- Closes one end of the welded base under a 950 kg outdoor cabinet, and carries the floor's edge between two corner posts.
- Datum: ground level, midway between the posts. The posts are 70 mm square; their facing sides are at ±635 mm, and their outer faces are flush with this part's.
- The floor plate lies on top, its underside at 246 mm.
- Two forklift tubes, 200 wide and 120 high with 8 mm corners, pass through at ±360 mm, between heights 46 and 166. They end flush with the outer face.
- Load: 4.7 kN spread along the floor's edge.
- Splash water and road dirt. Stay at least 20 mm off the ground, but screen the underside to within 40 mm of it.
- 80 a year.

The part is a beam and a skirt in one, with two large holes where the fork tubes pass. I fold it as a channel from 4 mm S235, which welds to posts, floor and tubes, and powder coat it with the base. It is 1270 mm long and 221 high, which leaves 25 mm to the ground, with 45 mm flanges.

The tubes pass through closed windows. They are laid in first, and the channel is pushed on over their ends and then welded. The windows' corners have the tubes' 8 mm radius, for a close weld gap. At 200 by 120 mm they would leave no play for a tube that may be 1.6 mm too wide and 1 mm too high, so they are 203 by 123 mm. The play in height lies below the tube.

Notches open at the bottom would let the tubes be laid in last, but they would leave a gap in the skirt: under each tube the screen would end at 46 mm from the ground, 6 mm short of the 40 asked. Below the windows the web and the lower flange run on, and screen the underside to 25 mm.

The weak section is at the windows. There I count only the 80 mm of web above with the top flange: about 6,200 mm³. At the window's inner edge the moment is 620 N m, which gives 100 MPa against a yield of 235, without counting the steel below the window or the welded tube.

CAD program (build123d, mm):

```python
"""End channel. The origin is 25 mm above the ground, midway between the posts, on the outer face; x runs along the channel, y inward and z up."""

from math import atan2, degrees, tan
from build123d import *

Z_FLOOR = 250
BASE_Y = 705
Z_SKIRT = 25
FLOOR_T = 4
CORNER = 70
BASE_R = 8
CHANNEL_T, CHANNEL_FLANGE = 4, 45
POCKET_W = 200
POCKET_H = 120
POCKET_Y = 360
POCKET_PLAY = 3  # for a tube that is oversize
JOIST = 80
CUT = Mode.SUBTRACT
PM = (-1, 1)
UP = (0, 0, 1)


def both(half):
    return -half, half


def about(middle, half):
    return middle - half, middle + half


def outline(points, r=0):
    face = Face(Wire.make_polygon([(x, y, 0) for x, y in points]))
    return face.fillet_2d(r, face.vertices()) if r else face


def pad(points, z, r=0, on=Plane.XY, mode=Mode.ADD):
    """Extrudes an outline, with corners of radius r, between two heights over a plane."""
    extrude(on.offset(min(z)) * outline(points, r), amount=abs(z[1] - z[0]), dir=on.z_dir, mode=mode)


def slab(x, y, z, r=0, on=Plane.XY, mode=Mode.ADD):
    pad([(x[0], y[0]), (x[1], y[0]), (x[1], y[1]), (x[0], y[1])], z, r, on, mode)


def fold(path, t, spans, on=Plane.XY):
    """Sheet folded along a path, with bends of inside radius t. It lies left of the path, or right if t is negative.
    spans: from where to where it reaches along the bends, once for all or at each point."""
    points = [Vector(*p) for p in path]
    spans = spans if isinstance(spans, list) else [spans] * len(path)
    runs = [(b - a).normalized() for a, b in zip(points, points[1:])]
    turns = [0, *(atan2(a.cross(b).Z, a.dot(b)) for a, b in zip(runs, runs[1:])), 0]
    radii = [abs(t) * (2 if turn * t > 0 else 1) for turn in turns]
    setbacks = [r * tan(abs(turn) / 2) for r, turn in zip(radii, turns)]
    ends = []
    for k, span in enumerate(spans):
        beside = [[s + (o - s) * setbacks[k] / (points[j] - points[k]).length for s, o in zip(span, spans[j])] for j in (k - 1, k + 1) if 0 <= j < len(path)]
        ends.append((max(b[0] for b in beside), min(b[1] for b in beside)))
    solids, z = [], Vector(UP)
    for k, run in enumerate(runs):
        a, b, left = points[k] + run * setbacks[k], points[k + 1] - run * setbacks[k + 1], z.cross(run)
        (a0, a1), (b0, b1), turn = ends[k], ends[k + 1], turns[k + 1]
        solids.append(Solid.extrude(Face(Wire.make_polygon([a + z * a0, b + z * b0, b + z * b1, a + z * a1])), left * t))
        if abs(turn) > 1e-6:
            edge, hand = Face(Wire.make_polygon([b + z * b0, b + z * b1, b + z * b1 + left * t, b + z * b0 + left * t])), turn / abs(turn)
            solids.append(Solid.revolve(edge, degrees(abs(turn)), Axis(b + left * radii[k + 1] * hand, z * hand)))
    add([on * solid for solid in solids])


Z_UNDER = Z_FLOOR - FLOOR_T
Z_POCKET = Z_UNDER - JOIST - POCKET_H / 2


def base_channel(half):
    fold([(CHANNEL_FLANGE, 0), (0, 0), (0, Z_UNDER - Z_SKIRT), (CHANNEL_FLANGE, Z_UNDER - Z_SKIRT)], -CHANNEL_T, both(half), Plane.YZ)


with BuildPart() as p:
    base_channel(BASE_Y - CORNER)
    for side in PM:
        # closed below, so that the skirt runs on under the tube
        slab(about(side * POCKET_Y, (POCKET_W + POCKET_PLAY) / 2), (Z_POCKET - POCKET_H / 2 - POCKET_PLAY - Z_SKIRT, Z_POCKET + POCKET_H / 2 - Z_SKIRT), (-60, 1), BASE_R, Plane.XZ, CUT)

result = p.part
```
